Housing of a double-acting air cylinder with two guide rods, 20,000 a year. Sizes in mm: x from the rear face, y and z from the piston axis. The front face is at x 67.
- Piston: 20 diameter, sliding at 500 mm/s on a rubber seal.
- End covers: 22 diameter, reaching 8.2 in from each face, held by DIN 472 22 x 1 rings.
- Guide bushes: 15 outside, 30 long, pressed in flush at the front, y ±27. Their 12 mm rods run back to x 1.4.
- Air: 1.0 MPa, proof 1.5, through Rc 1/8 from the top or +y. It enters the bore at x 10 to 14 and 54 to 58.
- Machine: M5 screws from above or M6 from below at x 26 and 50, y ±14; rear M5 on 72 x 24; 3 mm dowels at y ±14, rear and underneath at x 38; M5 T-slot bolts underneath, y ±22.
- Switches: 4 mm round, slid in lengthwise.
- Room: 95 wide, 40 high.

Bores, switch grooves and T-slots all run lengthwise, so an extrusion in 6063-T6 forms them together and one die pays off at 20,000 a year. The section is 83 x 36 mm, with hollow flanks that save metal round the guide bores. Sawn lengths are then machined and hard anodised, because a rubber seal rubs on the bore. The 25 µm coat closes holes by 0.025 mm, so the bore is cut at 20.025 and the bush seats at 15.025 mm.

The 5.4 mm mounting holes leave 14 - 2.7 - 10.0 = 1.3 mm to the bore. As a full tube that wall would see 12 MPa at proof pressure.

Air from the side has to cross a guide bore. The side ports therefore sit 10.5 mm above the axis, and long drillings dip over the guides. The rear one slants 20.5 degrees, since a mounting thread blocks the direct place for its port. Behind the front seat the bore is relieved to 21 mm, so the piston seal passes the air opening without touching it.

The part in CadQuery (millimetres):

```python
"""Body."""

import math
import cadquery as cq

BORE = 20
STROKE = 30
GUIDE_PITCH = 54
BODY_L, BODY_W, BODY_H = 37 + STROKE, 83, 36
SIDE, TOP = BODY_W / 2, BODY_H / 2
GUIDES = [(-GUIDE_PITCH / 2, 0), (GUIDE_PITCH / 2, 0)]
EDGE = 0.3  # broken edges and lead-ins
ANODISE_UM = 25
ANODISED = ANODISE_UM / 1000
SUNK, SUNK_TOP_W, SUNK_UNDER_W = 1.2, 32.5, 16
FLANK = 30  # slope of the trough's and the ribs' flanks
TROUGH_W, TROUGH_DEPTH = 8.5, 6
RIB_H, PORT_RIB_H, WALL_R = 7.5, 14.5, 12
GROOVE_D, GROOVE_MOUTH, GROOVE_PITCH, GROOVE_Z = 4.3, 3.2, 9, 14.8  # round grooves for 4 mm auto switches
T_PITCH, T_NECK_W, T_NECK_H, T_W, T_H = 44, 5.4, 2.8, 8.4, 4.5  # T-slots for M5 bolts
RELIEF_PITCH, RELIEF_W, RELIEF_H = 61, 3, 6.5
CORNER_R, STEP_R, LIP_R = 0.8, 0.4, 0.2
GUIDE_CLEAR_D = 14
SEAT_D = 22
RING_SLOT = 1.1
RING_GROOVE_D = 23
REAR_RING_DEPTH = 3
FRONT_RING_DEPTH, SEAT_DEPTH = 2.5, 8.5
SEAL_LEAD, SEAL_LEAD_ANGLE = 0.5, 30  # lead-ins for the gaskets and the piston seal
SEAL_LEAD_L = SEAL_LEAD / math.tan(math.radians(SEAL_LEAD_ANGLE))
RING_RAMP = 0.4  # leads a gasket out of the ring's groove; the wall that bears the ring stays square
RING_RAMP_L = RING_RAMP / math.tan(math.radians(SEAL_LEAD_ANGLE))
BORE_RELIEF_D, BORE_RELIEF_DEPTH = BORE + 2 * SEAL_LEAD, 13.5  # the piston seal passes the front passage without touching it
BUSH_D = 15
BUSH_L = 30
BARE_BORE, BARE_SEAT_D, BARE_BUSH_SEAT_D = BORE + ANODISED, SEAT_D + ANODISED, BUSH_D + ANODISED  # 20 H8, 22 H8 and 15 H7 once anodised
VENT_W, VENT_DEPTH = 4, 1
M5, M6 = dict(d=5, pitch=0.8, core=4.2), dict(d=6, pitch=1, core=5)
MOUNT_Y, MOUNT_PITCH, MOUNT_FRONT = 14, 24, 17
MOUNT_D, MOUNT_CBORE_D, MOUNT_CBORE_DEPTH = 5.4, 9.5, 5.5  # for ISO 4762 M5 screws
MOUNT_THREAD = 12  # M6, cut from below in the same holes, which still pass an M5 screw
MOUNT_MID = BODY_L - MOUNT_FRONT - MOUNT_PITCH / 2
MOUNTS = [(MOUNT_MID + i * MOUNT_PITCH / 2, j * MOUNT_Y) for i, j in ((-1, -1), (-1, 1), (1, 1), (1, -1))]
REAR_PITCH_Y, REAR_PITCH_Z, REAR_THREAD, REAR_DRILL = 72, 24, 13, 15
REAR_HOLES = [(i * REAR_PITCH_Y / 2, j * REAR_PITCH_Z / 2) for i, j in ((-1, -1), (-1, 1), (1, 1), (1, -1))]
DOWEL_D, DOWEL_SLOT_L, DOWEL_Y, DOWEL_DEPTH = 3, 3.5, 14, 6  # for ISO 2338 3 m6 pins
DOWEL_CORE, DOWEL_CORE_DEPTH = 2.9, 6.6
BODY_DOWEL_D = DOWEL_D + ANODISED
TAPER = 16
PORT = dict(d=9.728, pitch=0.907, core=8.4, taper=f"1:{TAPER}")  # Rc 1/8, with its gauge plane at the foot of the countersink
PORT_MOUTH = 10.8
PORT_THREAD = 5.5
PORT_DRILL = 9
RUNOUT_D, RUNOUT_DEPTH = 9.8, 8  # the thread ends in a free run-out, which takes the longest fitting of ISO 7-1 (7.4)
FRONT_PORT_X, REAR_TOP_PORT_X, REAR_SIDE_PORT_X = BODY_L - 11.5, 9, 23.5
TOP_PORT_Y, SIDE_PORT_Z = 25, 10.5
TOP_PORTS = [(REAR_TOP_PORT_X, TOP_PORT_Y), (FRONT_PORT_X, TOP_PORT_Y)]
SIDE_PORTS = [(REAR_SIDE_PORT_X, SIDE_PORT_Z), (FRONT_PORT_X, SIDE_PORT_Z)]
FRONT_PASSAGE = dict(d=4, length=36, x=FRONT_PORT_X + 0.5, z=SIDE_PORT_Z + 2, dip=6.5, slant=0)  # from the port's mouth
REAR_PASSAGE = dict(d=4.6, length=37.5, x=REAR_SIDE_PORT_X + 1, z=SIDE_PORT_Z + 1.5, dip=5, slant=20.5)  # opens between the head cover's seat and the piston seal
PASSAGES = [
    (
        cq.Location((way["x"], SIDE, way["z"]))
        * cq.Location((0, 0, 0), (0, 0, 1), -way["slant"])
        * cq.Location((0, 0, 0), (1, 0, 0), way["dip"] - 90),
        way["d"],
        way["length"],
    )
    for way in (FRONT_PASSAGE, REAR_PASSAGE)
]
LINK_D, LINK_Z, LINK_DEPTH = 2.8, 10, 18  # lengthwise passage from the rear top port to the slanted one
BALL_D, BALL_SEAT_D, BALL_SEAT_DEPTH = 3, 2.97, 2.4  # a ball closes it; the reamed seat is 0.05 tight once anodised


def half_section(points):
    """A closed outline of (radius, z) points, to revolve about z."""
    return cq.Workplane("XZ").polyline(points).close()


def drilled(d, depth, thread=None, thread_depth=0, mouth=0, point=True):
    """A hole that goes down from z = 0: countersunk mouth, thread at its major diameter (or reamed seat), core and drill point."""
    wide = thread["d"] if thread else d
    points = [(0, 0), (mouth / 2, 0), (wide / 2, (wide - mouth) / 2)] if mouth else [(0, 0), (wide / 2, 0)]
    if thread:
        points += [(wide / 2, -thread_depth), (d / 2, -thread_depth)]
    points += [(d / 2, -depth), (0, -depth - point * d / 2 / math.tan(math.radians(59)))]
    return half_section(points).revolve(360, (0, 0, 0), (0, 1, 0))


def tapped(thread, thread_depth, depth, **more):
    return drilled(thread["core"], depth, thread, thread_depth, **{"mouth": thread["d"] + 2 * EDGE, **more})


def port_hole():
    """An Rc 1/8 port that goes down from z = 0: countersink, taper thread, run-out, and room under the tap."""
    r, gauge, runout, core = PORT["d"] / 2, (PORT_MOUTH - PORT["d"]) / 2, RUNOUT_D / 2, PORT["core"] / 2
    points = [(0, 0), (PORT_MOUTH / 2, 0), (r, -gauge), (r - (PORT_THREAD - gauge) / TAPER / 2, -PORT_THREAD), (runout, -PORT_THREAD),
              (runout, -RUNOUT_DEPTH), (core, -RUNOUT_DEPTH), (core, -PORT_DRILL), (0, -PORT_DRILL)]
    return half_section(points).revolve(360, (0, 0, 0), (0, 1, 0))


def around(y, z, w, h):
    """Selects the section's corners in a w x h window centred on (y, z)."""
    return cq.selectors.BoxSelector((y - w / 2, z - h / 2, -1), (y + w / 2, z + h / 2, 1))


def body_section(bore):
    """The extrusion, in (y, z)."""
    slope, guide_y, rib_z = math.tan(math.radians(FLANK)), GUIDES[0][0], TOP - RIB_H
    port_rib_z, fall = TOP - PORT_RIB_H, (SIDE + guide_y) * slope
    hollow = [(-SIDE, -rib_z), (guide_y, fall - rib_z), (guide_y, rib_z - fall), (-SIDE, rib_z), (-SIDE, -rib_z)]
    port_hollow = [(SIDE, -rib_z), (SIDE, port_rib_z), (SIDE - (rib_z + port_rib_z) / 2 / slope, (port_rib_z - rib_z) / 2), (SIDE, -rib_z)]
    t_y, relief_y = T_PITCH / 2, RELIEF_PITCH / 2
    t_corners = [around(y, -TOP, T_W + 1, 2 * (T_NECK_H + T_H) + 1) for y in (-t_y, t_y)]
    relief_mouths = [around(y, -TOP, 2 * RELIEF_W, RELIEF_W) for y in (-relief_y, relief_y)]
    lips = [around(0, z, GROOVE_PITCH + GROOVE_D, SUNK / 2) for z in (SUNK - TOP, TOP - SUNK)]
    return (
        cq.Sketch()
        .rect(BODY_W, BODY_H)
        # -y side: hollow between two corner ribs, with a round wall over the guide bore
        .polygon(hollow, mode="s")
        # Port side: the same hollow, under a taller rib that carries the ports
        .polygon(port_hollow, mode="s")
        .push(GUIDES)
        .circle(WALL_R)
        .reset()
        .clean()
        # Trough over the guide bore
        .push([(guide_y, TOP - TROUGH_DEPTH / 2)])
        .trapezoid(TROUGH_W + 2 * TROUGH_DEPTH * slope, TROUGH_DEPTH, 90 - FLANK, angle=180, mode="s")
        .reset()
        .clean()
        .vertices()
        .fillet(CORNER_R)
        .reset()
        # Sunk faces round the switch grooves
        .push([(0, TOP - SUNK / 2)])
        .trapezoid(SUNK_TOP_W + 2 * SUNK * slope, SUNK, 90 - FLANK, angle=180, mode="s")
        .reset()
        .vertices(around(0, TOP, SUNK_TOP_W + 3 * SUNK, 3 * SUNK))
        .fillet(STEP_R)
        .reset()
        .push([(0, -TOP)])
        .rect(SUNK_UNDER_W, 2 * SUNK, mode="s")
        .reset()
        .vertices(around(0, -TOP, SUNK_UNDER_W + SUNK, 3 * SUNK))
        .fillet(STEP_R)
        .reset()
        # T-slots and lightening grooves
        .push([(-t_y, -TOP), (t_y, -TOP)])
        .rect(T_NECK_W, 2 * T_NECK_H, mode="s")
        .reset()
        .push([(-t_y, T_NECK_H + T_H / 2 - TOP), (t_y, T_NECK_H + T_H / 2 - TOP)])
        .rect(T_W, T_H, mode="s")
        .reset()
        .clean()
        .vertices(t_corners[0] + t_corners[1])
        .fillet(STEP_R)
        .reset()
        .push([(-relief_y, -TOP), (relief_y, -TOP)])
        .slot(2 * RELIEF_H - RELIEF_W, RELIEF_W, angle=90, mode="s")
        .reset()
        .vertices(relief_mouths[0] + relief_mouths[1])
        .fillet(STEP_R)
        .reset()
        # Switch grooves
        .rarray(GROOVE_PITCH, 2 * GROOVE_Z, 2, 2)
        .circle(GROOVE_D / 2, mode="s")
        .reset()
        .rarray(GROOVE_PITCH, TOP + GROOVE_Z, 2, 2)
        .rect(GROOVE_MOUTH, TOP - GROOVE_Z, mode="s")
        .reset()
        .clean()
        .vertices(lips[0] + lips[1])
        .fillet(LIP_R)
        .reset()
        # Cylinder and guide bores
        .circle(bore / 2, mode="s")
        .push(GUIDES)
        .circle(GUIDE_CLEAR_D / 2, mode="s")
        .reset()
    )


def cover_seat(ring_depth, piston_enters=False):
    """Seat and ring groove at one end of the bore, going down from z = 0; where the piston enters, a relief and a lead-in follow."""
    r, groove, groove_end, relief = BARE_SEAT_D / 2, RING_GROOVE_D / 2, -ring_depth - RING_SLOT, BORE_RELIEF_D / 2
    points = [(0, 0), (r + SEAL_LEAD, 0), (r, -SEAL_LEAD_L), (r, -ring_depth), (groove, -ring_depth), (groove, groove_end),
              (r + RING_RAMP, groove_end), (r, groove_end - RING_RAMP_L), (r, -SEAT_DEPTH)]
    if piston_enters:
        points += [(relief, -SEAT_DEPTH), (relief, -BORE_RELIEF_DEPTH), (BORE / 2, -BORE_RELIEF_DEPTH - SEAL_LEAD_L)]
    return half_section([*points, (0, points[-1][1])]).revolve(360, (0, 0, 0), (0, 1, 0))


def placed(plane, tool, points=((0, 0),)):
    """Copies of a tool at points of a plane."""
    return cq.Workplane(plane).pushPoints(points).eachpoint(lambda loc: tool.val().moved(loc), True)


rear = cq.Plane((0, 0, 0), (0, 1, 0), (-1, 0, 0))
front = cq.Plane((BODY_L, 0, 0), (0, 1, 0), (1, 0, 0))
top = cq.Plane((0, 0, TOP), (1, 0, 0), (0, 0, 1))
under = cq.Plane((0, 0, -TOP), (1, 0, 0), (0, 0, -1))
sides = [cq.Plane((x, SIDE, z), (1, 0, 0), (0, 1, 0)) for x, z in SIDE_PORTS]
section = body_section(BARE_BORE)
rear_seat, front_seat = cover_seat(REAR_RING_DEPTH), cover_seat(FRONT_RING_DEPTH, piston_enters=True)
bush_seat = drilled(BARE_BUSH_SEAT_D, BUSH_L, mouth=BUSH_D + 2 * EDGE, point=False)
guide_mouth = drilled(GUIDE_CLEAR_D, VENT_DEPTH, mouth=GUIDE_CLEAR_D + 2 * EDGE, point=False)
dowel = drilled(DOWEL_CORE, DOWEL_CORE_DEPTH, dict(d=BODY_DOWEL_D), DOWEL_DEPTH, DOWEL_D + 2 * EDGE, point=False)
rear_thread = tapped(M5, REAR_THREAD, REAR_DRILL)
mount_thread = drilled(M6["d"], MOUNT_THREAD, mouth=M6["d"] + 2 * EDGE, point=False)
port, port_point = port_hole(), drilled(PORT["core"], PORT_DRILL)
link = drilled(LINK_D, LINK_DEPTH, dict(d=BALL_SEAT_D), BALL_SEAT_DEPTH, BALL_D + 2 * EDGE)

body = cq.Workplane("YZ").placeSketch(section).extrude(BODY_L)
# Front face: collar seat and bush seats
body = body.cut(placed(front, front_seat)).cut(placed(front, bush_seat, GUIDES))
# Rear face: head cover seat, mounting threads, dowel hole, lengthwise passage
body = (
    body.cut(placed(rear, rear_seat))
    .cut(placed(rear, guide_mouth, GUIDES))
    .cut(placed(rear, rear_thread, REAR_HOLES))
    .cut(placed(rear, dowel, [(DOWEL_Y, 0)]))
    .cut(placed(rear, link, [(TOP_PORT_Y, -LINK_Z)]))
)
body = body.cut(
    cq.Workplane(rear).pushPoints([(-DOWEL_Y, 0)]).slot2D(DOWEL_SLOT_L, BODY_DOWEL_D).extrude(-DOWEL_DEPTH)
)
# Notches let the guide bores breathe when the rear face is bolted down
body = body.cut(
    cq.Workplane(rear)
    .rarray(SIDE + GUIDE_PITCH / 2, 1, 2, 1)
    .rect(SIDE - GUIDE_PITCH / 2, VENT_W)
    .extrude(-VENT_DEPTH)
)
# Top: mounting holes and ports
body = (
    body.copyWorkplane(cq.Workplane(top))
    .pushPoints(MOUNTS)
    .cboreHole(MOUNT_D, MOUNT_CBORE_D, MOUNT_CBORE_DEPTH)
    .cut(placed(top, port, TOP_PORTS))
)
# Underside: the same holes tapped, dowel hole and slot
body = body.cut(placed(under, mount_thread, MOUNTS)).cut(placed(under, dowel, [(MOUNT_MID, -DOWEL_Y)]))
body = body.cut(
    cq.Workplane(under).pushPoints([(MOUNT_MID, DOWEL_Y)]).slot2D(DOWEL_SLOT_L, BODY_DOWEL_D, 90).extrude(-DOWEL_DEPTH)
)
# Side ports, and the passages from them to the bore
for side in sides:
    body = body.cut(placed(side, port))
body = body.cut(placed(sides[0], port_point))  # the rear one ends in a cone, whose flank faces the slanted passage
for mouth, d, length in PASSAGES:
    body = body.cut(drilled(d, length).val().moved(mouth))

result = body
```
